The floor of a turning syringe table. Positions are from its axis.
- Sits on a hub with a 55 mm pilot, 3 high, and six M4 screws on radius 31.
- Carries six turning holders on radius 100, every 60° from x. Each rests on a flat ring from 76 to 81 across; inside 76, the nozzles, which stay within 25.6 of the holder's centre, must drip freely.
- A setting pin that slides into a 5.9 mm hole in the holder must stand in the plate under each holder during assembly, 34 from the holder's centre. For the holders at 0, 60, 120, 180, 240 and 300° it points to 150, 280, 50, 180, 250 and 20°.
- A 25 mm thick plastic body, 304 across, lies on top, with M3 standoffs on radius 129.5, every 60° from 30°. Nothing may stand out below.
- Loads: 100 N down on a holder, 200 N at radius 147.5.
- DMF and piperidine drips.
- 25 a year.

This plate takes the push on the syringes and the drips from them, so it is 304 stainless steel, 3 mm thick, as high as the hub's pilot. It is laser-cut to 305 mm, then drilled for the hub and countersunk from below for the standoffs' screws.

Six holes of 76 mm leave the nozzles free and keep the whole 2.5 mm wide ring under each holder. Between neighbouring holes 24 mm of steel remain, and 14.5 mm outside them. These bridges are the weak spot under 200 N at the rim, which is to be tested.

The setting pins fall inside the drip holes. Each gets a small lug, 14 mm across, that grows from the hole's edge and has a 6 mm eye. The lugs reach in to 27 mm from the holder's centre, which leaves 1.4 mm to the nozzles. The laser places all six eyes together with the hub's bore, so the holders' timing needs no adjustment.

The part in build123d (millimetres):

```python
"""Lower plate."""

import math
from build123d import *

CLEAR = {3: 3.4, 4: 4.5, 5: 5.5}
SINK_D = 5.6
PULLEY_BOLT_R = 31
HUB_PILOT_D = 55
STATIONS = 6
CAROUSEL_D = 305
LOWER_PLATE_T = 3
HOLDER_CIRCLE_R = 100
CAROUSEL_SCREW_R = 129.5
DRIP_HOLE_D = 76
SUN_TEETH = 70
HOLDER_TEETH = 60
TIMING_R = 34
TIMING_ANGLE = 150
TIMING_EYE_D = 6
TIMING_LUG_D = 14
PLUNGER_TOPS = {0: (None, 362, 396, 364, 359, 373), 1: (383, 392, 385, 342, 376, 369), 2: (376, 384, 377, 360, 365, 347),
                3: (376, 335, 355, 370, 345, 380), -2: (361, 374, 350, 378, 395, 352), -1: (391, 355, 380, 355, 374, 376)}


def polar(radius, angle):
    return radius * math.cos(math.radians(angle)), radius * math.sin(math.radians(angle))


def circle_of(radius, count, start=0):
    return [polar(radius, start + 360 * k / count) for k in range(count)]


def facing(point, way):
    """A place whose z points along way."""
    return Plane(origin=point, z_dir=way).location


HIGH = (Align.CENTER, Align.CENTER, Align.MAX)


def sunk(d, depth):
    """A plain hole at the current places."""
    Cylinder(d / 2, depth, align=HIGH, mode=Mode.SUBTRACT)


def countersunk(depth):
    """Clearance and countersink for an M3 flat head at the current places."""
    sunk(CLEAR[3], depth)
    Cone(CLEAR[3] / 2, SINK_D / 2, (SINK_D - CLEAR[3]) / 2, align=HIGH, mode=Mode.SUBTRACT)


HOLDERS, TIES = circle_of(HOLDER_CIRCLE_R, STATIONS), circle_of(CAROUSEL_SCREW_R, STATIONS, 30)
HOLDER_SEATS = [Rot(0, 0, 60 * k) * Pos(HOLDER_CIRCLE_R, 0) * Rot(0, 0, 60 * k * SUN_TEETH / HOLDER_TEETH) for k in PLUNGER_TOPS]
TIMING_AT = polar(TIMING_R, TIMING_ANGLE)
TIMING_EYES = [tuple((seat * Pos(*TIMING_AT)).position)[:2] for seat in HOLDER_SEATS]


def lower_plate_outline():
    with BuildSketch() as outline:
        Circle(CAROUSEL_D / 2)
        Circle(HUB_PILOT_D / 2 + 0.1, mode=Mode.SUBTRACT)
        with Locations(*HOLDERS):
            Circle(DRIP_HOLE_D / 2, mode=Mode.SUBTRACT)
        with Locations(*TIMING_EYES):
            Circle(TIMING_LUG_D / 2)
            Circle(TIMING_EYE_D / 2, mode=Mode.SUBTRACT)
    return outline.sketch


with BuildPart() as plate:
    extrude(lower_plate_outline(), amount=LOWER_PLATE_T)
    with PolarLocations(PULLEY_BOLT_R, 6):
        Hole(CLEAR[4] / 2)
    with Locations(*(facing((x, y, 0), (0, 0, -1)) for x, y in TIES)):
        countersunk(LOWER_PLATE_T)

result = plate.part
```
